Joins a leg of a mower's floating shell to the sprung post below it, so that post and shell go on as one unit.
- Datum: post axis; z 0 at the top of the boot.
- Below: a rubber boot, 26.8 across at its end, with an 18.5 lip to be stretched about 6 %, and a spring of 19.8 bore inside it. Both need centring.
- Also below: a steel tube, 6 mm outside, whose top is at z 23.5. It must stay put before the screw is in.
- Above: the shell's leg, 8.2 across, ends at z 26 and widens upward by 0.7 degrees a side. Ribs surround it from z 32.5.
- A 3.9 screw runs up through the tube into the leg and clamps everything.
- Load: 40 N along the post when the mower is lifted by its shell.
- Damp, -10 to 50 °C.
- Four per mower, 80,000 a year.

The head lives on press fits, so it needs a plastic that is springy and keeps its size when damp. I mould it in acetal.

At the bottom a flange 26.8 across and 2.5 thick covers the boot's end. A collar 19.6 across hangs 5 mm below it, stretches the boot's lip and centres the spring.

A slim neck rises from the flange. Its well takes the steel tube loosely at first. Only the last 7 mm grip, on eight flats 5.9 apart, so the tube slides in easily and then holds.

Between tube and leg lies a floor 2.5 thick with a 4.3 hole. The screw clamps it between the two, so the clamping force passes straight through in compression.

On top, a socket 6 mm deep takes the leg. It follows the leg's taper and is 0.08 mm tight on diameter, which holds the post on the shell until the screw is driven. It ends at z 32, just under the leg's ribs.

The part in CadQuery (millimetres):

```python
"""Post head. Is pressed on a leg of the skirt, and carries boot, spring and stay, so that the shell goes on as one"""

import math
import cadquery as cq

SKIN = 2.5
BOSS = 8.2
CLEAR = 4.3
CRUSH = 0.2
SHELL_FLOAT = 5
POST_Z = 115
BOOT_H = 32
BOOT_R = (13.4, 15.4)
POST_COLLAR_D = 19.6                                           # stretches the boot's lips by 6%
POST_TOP_Z = 173
STAY_D = 6
STAY_GRIP = 7
LEG_SOCKET = 6


def tan(degrees):
    return math.tan(math.radians(degrees))


def cone(d, z0, z1, draft=0.7):
    """A boss or hole that has the diameter d at its tip z1 and widens toward its root z0."""
    return cq.Workplane(obj=cq.Solid.makeCone(d / 2 + (z1 - z0) * tan(draft), d / 2, z1 - z0, cq.Vector(0, 0, z0)))


def bearing_seat(d, z0, z1):
    """The room of a round piece that is pressed in, here the steel tube: eight flat crush ribs take up the moulding's scatter."""
    place = cq.Workplane("XY", origin=(0, 0, z0))
    ribs = place.polygon(8, (d - CRUSH) / math.cos(math.pi / 8)).extrude(z1 - z0)
    return place.circle(d / 2).extrude(z1 - z0).intersect(ribs)


def turned(corners):
    """A section (r, z) turned about z."""
    return cq.Workplane("XZ").polyline(corners).close().revolve(360, (0, 0, 0), (0, 1, 0))


def spring_collar(way):
    """Centres boot and spring, as (r, z) from its outer root to its inner one"""
    r, bore = POST_COLLAR_D / 2, STAY_D / 2 + SHELL_FLOAT + 0.3
    return [(r, 0), (r - 0.05, 4.5 * way), (r - 0.5, 5 * way), (bore + 0.1, 5 * way), (bore, 0)]


neck, leg = POST_TOP_Z - POST_Z - BOOT_H, BOSS / 2 - 0.04
head = (
    turned([*spring_collar(-1), (STAY_D / 2 + 0.7, 0), (CLEAR / 2, 1.5), (CLEAR / 2, neck), (leg, neck), (leg + (LEG_SOCKET - 1) * tan(0.7), neck + LEG_SOCKET - 1),
            (leg + 0.8, neck + LEG_SOCKET), (5.8, neck + LEG_SOCKET), (6.15, SKIN), (BOOT_R[0], SKIN), (BOOT_R[0], 0)])
    .cut(cone(STAY_D + 0.15, 0, neck - SKIN - STAY_GRIP, 0.6))
    .cut(bearing_seat(STAY_D + 0.1, 0, neck - SKIN))
)

result = head
```
